The front bumper of a round cleaning robot is a half ring that slides back 3 mm when it hits something. This part closes it from below, guides it and takes the knock.

Heights are from the floor, radii from the robot's centre, angles from the nose. The bumper ends at height 27 and radius 166.5 with a 2 mm wall, and the two ends of its half ring lie 3 mm behind the centre. It has pilot holes for 2.2 mm screws at radius 162, at 8, 51 and 88 degrees each side. The chassis has two slots, 3 wide and 8.4 long fore and aft, 157.3 to each side and 11.7 to 20.1 ahead of centre, at heights 23.3 to 26.1. Its lugs at 20 degrees reach radius 159 with their undersides at 23.3, and must stop the bumper lifting.

Keep clear of three sensor housings, 12 x 30, at radius 151.3 and 0 and ±75 degrees, and of 29.5 mm bosses 93 ahead and 103 to each side. One slot may take 150 N. We build 60,000 a year.

The part is a half ring of L section in ABS, injection moulded: a 2 mm wall that carries on the bumper's face down to height 21, and a 2 mm floor reaching in to radius 155. The floor's top is at 23, so it runs 0.3 mm below the chassis lugs, which keep the bumper from lifting.

Two lugs stand on the floor and run in the slots. They are 2.6 wide and 5.4 long, which leaves exactly 3 mm of travel and 0.2 mm of play a side. With 150 N acting 1.6 mm above the root, a lug sees 240 / 9.5 = 25 MPa, which ABS bears in a short knock.

The floor is cut back to radius 161.6 at the sensors and 157.6 at the bosses, so both stay clear when the bumper is pushed in. Six bosses take the screws, with their heads sunk 4 mm so that nothing hangs below the ring.

The part in CadQuery (millimetres):

```python
"""Bumper retainer."""

import math
import cadquery as cq

DRAFT = 0.5
WALL = 2
SMALL_CLEAR = 2.5
SMALL_SUNK = 4.6
BUMPER_R, BUMPER_END = 166.5, 3
BUMPER_FOOT = 21
BUMPER_SEAM = 27
BUMPER_SCREW_R, BUMPER_SCREW_ANGLES = 162, (8, 51, 88)  # degrees off the nose
RETAINER_R = 155
GUIDE_AT, GUIDE_LONG = (-16, 157.3), 2.8  # the retainer's lugs, which take a knock
CLIFFS = [(0, 17), (75, 15), (-75, 15)]  # degrees off the nose, height of the face


def sin(degrees):
    return math.sin(math.radians(degrees))


def cos(degrees):
    return math.cos(math.radians(degrees))


def tan(degrees):
    return math.tan(math.radians(degrees))


def polar(r, degrees):
    return r * cos(degrees), r * sin(degrees)


def both(*places):
    """Each place on the left, then on the right."""
    return [(x, side * y) for side in (-1, 1) for x, y in places]


def sector(r0, r1, a0, a1):
    middle = (a0 + a1) / 2
    return (
        cq.Workplane("XY", origin=(0, 0, BUMPER_FOOT))
        .moveTo(*polar(r0, a0))
        .lineTo(*polar(r1, a0))
        .threePointArc(polar(r1, middle), polar(r1, a1))
        .lineTo(*polar(r0, a1))
        .threePointArc(polar(r0, middle), polar(r0, a0))
        .close()
        .extrude(WALL)
    )


def posts(places, foot, top, d_foot, d_top):
    """Drafted round posts, from their diameters at the foot and the top."""
    post = cq.Solid.makeCone(d_foot / 2, d_top / 2, top - foot)
    return (
        cq.Workplane("XY", origin=(0, 0, foot))
        .pushPoints(places)
        .eachpoint(lambda loc: post.moved(loc), True)
    )


BUMPER_SCREWS = both(*[polar(BUMPER_SCREW_R, 180 - a) for a in BUMPER_SCREW_ANGLES])

floor = BUMPER_FOOT + WALL
retainer = (
    cq.Workplane("XZ")
    .polyline([
        (RETAINER_R, BUMPER_FOOT),
        (BUMPER_R - 0.7, BUMPER_FOOT),
        (BUMPER_R - 0.1, BUMPER_FOOT + 0.6),
        (BUMPER_R, BUMPER_SEAM),
        (BUMPER_R - WALL, BUMPER_SEAM),
        (BUMPER_R - WALL - 0.1, floor),
        (RETAINER_R, floor),
    ])
    .close()
    .revolve(360, (0, 0, 0), (0, 1, 0))
)
front = (
    cq.Workplane("XZ")
    .polyline([
        (-200, BUMPER_FOOT),
        (BUMPER_END - (BUMPER_SEAM - BUMPER_FOOT) * tan(1), BUMPER_FOOT),
        (BUMPER_END, BUMPER_SEAM),
        (-200, BUMPER_SEAM),
    ])
    .close()
    .extrude(200, both=True)
)
retainer = retainer.intersect(front)

# round the cliff sensors and the side brushes
for a, _ in CLIFFS:
    relief = (
        sector(145, 161.6, 180 - a - 7.6, 180 - a + 7.6)
        .edges("|Z")
        .filter(lambda e: math.hypot(e.Center().x, e.Center().y) > 160)
        .fillet(6)
    )
    retainer = retainer.cut(relief)
for a0, a1 in ((110, 143), (-143, -110)):
    retainer = retainer.cut(sector(145, 157.6, a0, a1))

boss = SMALL_SUNK + 2.2
sunk = BUMPER_SEAM - 2
retainer = (
    retainer
    .union(posts(BUMPER_SCREWS, BUMPER_FOOT, BUMPER_SEAM,
                 boss + 2 * (BUMPER_SEAM - BUMPER_FOOT) * tan(DRAFT), boss))
    .cut(posts(BUMPER_SCREWS, BUMPER_FOOT, sunk,
               SMALL_SUNK, SMALL_SUNK - 2 * (sunk - BUMPER_FOOT) * tan(DRAFT)))
    .cut(
        cq.Workplane("XY", origin=(0, 0, sunk))
        .pushPoints(BUMPER_SCREWS)
        .circle(SMALL_CLEAR / 2)
        .extrude(BUMPER_SEAM - sunk)
    )
)

lugs = (
    cq.Workplane("XY", origin=(0, 0, floor))
    .pushPoints(both((GUIDE_AT[0] - GUIDE_LONG / 2, GUIDE_AT[1])))
    .slot2D(GUIDE_LONG + 2.6, 2.6)
    .extrude(2.9)
)
retainer = retainer.union(lugs)

result = retainer
```
